**Background:** The jet stack of an oil diffusion pump is a pile of loose rings and tubes. One rod on the axis holds them together, so that the user can lift the stack out and take it apart with hand tools.

**Requirements** (depths from the underside of the top cap)
- The cap has a blind M6 hole, threaded 13 mm upward from 0.
- The foot plate has an M6 thread right through, from 346 to 356 mm. A locknut 5.2 mm high lies on top of it.
- The pieces clamped between them add up to 149 mm of aluminium and 204 mm of mild steel.
- The stack warms from 20 to about 230 °C and must neither come loose nor strain the rod.
- Lifting puts up to 38 N on the rod.
- It stands in a vapour passage of 57 mm bore and should hardly block it.
- Vacuum and hot oil; no zinc or paint.
- Quantity: 300 a year.

Heat decides the material. From 20 to 230 °C the clamped pieces grow by (149 × 23 + 204 × 12)×10⁻⁶ × 210 = 1.23 mm. A 304 rod grows by 353 × 17×10⁻⁶ × 210 = 1.26 mm, almost the same. Mild steel would grow by only 0.89 mm, and the stack would stretch it by the missing 0.34 mm, about 0.1% of its length. Stainless also needs no plating.

Strength asks for little: 38 N on M6's stress area of 20 mm² is 1.9 MPa. Stock rod of 6.35 mm is just thick enough to thread M6, and it blocks about 1% of the passage.

The rod is 366 mm long, so it enters the cap by 10 mm and ends level with the lower end of the foot plate's thread. Both ends are alike, with 20 mm of thread. At the bottom that covers the plate's 10 mm and the nut's 5.2 mm, and leaves 4.8 mm for running the nut back.

The part in FreeCAD (millimetres):

```python
"""Tie rod.

Its upper end is at z = 0, 10 mm above the underside of the top cap, and it runs down from there.
SECOND_Z (the underside of the cap) and FOOT_Z (the top of the foot plate) are heights from the pump's inlet face.
"""

import FreeCAD as App
import Part
from FreeCAD import Vector

SECOND_Z = -139
FOOT_Z = -485
FOOT_T = 10
ROD_D, ROD_IN, ROD_THREAD = 6.35, 10, 20
ROD_L = SECOND_Z + ROD_IN - (FOOT_Z - FOOT_T)
ROD_END = [(2.3, 0), (3, -0.7), (3, -ROD_THREAD - 2), (ROD_D / 2, -ROD_THREAD - 3)]


def mirrored(points, length):
    return [(r, -length - z) for r, z in points[::-1]]


outside = ROD_END + mirrored(ROD_END, ROD_L)
inside = [(0, outside[0][1]), (0, outside[-1][1])]

points = [Vector(r, 0, z) for r, z in outside + inside[::-1]]
profile = Part.Face(Part.makePolygon(points + points[:1]))

result = profile.revolve(Vector(0, 0, 0), Vector(0, 0, 1), 360)
Part.show(result)
```
